At the back of the delivery robot, staff reach two controls through the rear shell: a main switch on the left, and on the right a pull knob that frees the brakes. I need one bracket that can hold either control and also take two of the shell's screws.

It stands on the level top of the castor bridge, which is our datum, on two M5 castor bolts 48 mm apart across the robot. The shell bears on an upright plane 29 mm behind the line of those bolts. Midway between them, 31.96 above the bridge, sits the control's M12 bush, 9 long, with its panel nut outside. The shell's two M4 screws are level with it, 22 to either side, and come from behind.

The knob needs about 50 N; assume someone tugs at 100. Indoors, 6,000 a year.

A foot under the two castor bolts and an upright face for the shell make a plain angle, so this is one bend in 1.9 mm DC01, laser-cut and zinc plated. It needs no fixings of its own on the bridge.

The upright has a 12.2 hole for the bush, and a 5.4 hole at 22 on either side for self-clinching M4 nuts. The shell's screws can then be driven from behind with nobody holding a nut. With 1.9 of sheet and the panel nut, the 9 mm bush has thread to spare.

A tug of 100 N at 31 mm above the foot bends it with 3.1 N m. At the bolt holes, 53 mm of the 64 mm width remain, which gives about 97 MPa. That is below the steel's yield of at least 140. The free corners are rounded to 4.

The part in CadQuery (millimetres):

```python
"""Service bracket. Stands on the rear bolts of a castor. It holds the main switch or the hand release, and takes two screws of the rear shell."""

import cadquery as cq

SIDES = (-1, 1)
CLEAR = {3: 3.4, 4: 4.5, 5: 5.5, 6: 6.6}  # ISO 273 medium clearance holes
CLINCH_HOLE = 5.4
SHEET = 1.9
SERVICE_X = 218
SERVICE_Z = 119
SERVICE_WELL = (60, 32, 9)
SERVICE_SCREW = 22
CASTOR_X = 165
CASTOR_H = 84
CASTOR_PITCH = 48
BRIDGE_T = 3.04
BRIDGE_TOP = CASTOR_H + BRIDGE_T
SERVICE_BUSH = 12
SERVICE_W = 64

bolts = [(CASTOR_X + CASTOR_PITCH / 2, s * CASTOR_PITCH / 2) for s in SIDES]
front = bolts[0][0] - 14
height = SERVICE_Z - BRIDGE_TOP

# The section of the sheet with a square turn; the inside radius is its thickness.
bracket = (
    cq.Workplane("XZ")
    .moveTo(front, 0)
    .hLineTo(SERVICE_X - 2 * SHEET)
    .tangentArcPoint((SERVICE_X, 2 * SHEET), relative=False)
    .vLineTo(height + SERVICE_WELL[1] / 2)
    .hLineTo(SERVICE_X - SHEET)
    .vLineTo(2 * SHEET)
    .tangentArcPoint((SERVICE_X - 2 * SHEET, SHEET), relative=False)
    .hLineTo(front)
    .close()
    .extrude(SERVICE_W / 2, both=True)
    .edges("(|Z and <X) or (|X and >Z)")
    .fillet(4)
)

bracket = (
    bracket.copyWorkplane(cq.Workplane("YZ", origin=(SERVICE_X, 0, height)))
    .pushPoints([(s * SERVICE_SCREW, 0) for s in SIDES])
    .hole(CLINCH_HOLE, SHEET)
    .copyWorkplane(cq.Workplane("YZ", origin=(SERVICE_X, 0, height)))
    .hole(SERVICE_BUSH + 0.2, SHEET)
    .copyWorkplane(cq.Workplane("XY", origin=(0, 0, SHEET)))
    .pushPoints(bolts)
    .hole(CLEAR[5], SHEET)
)

result = bracket
```
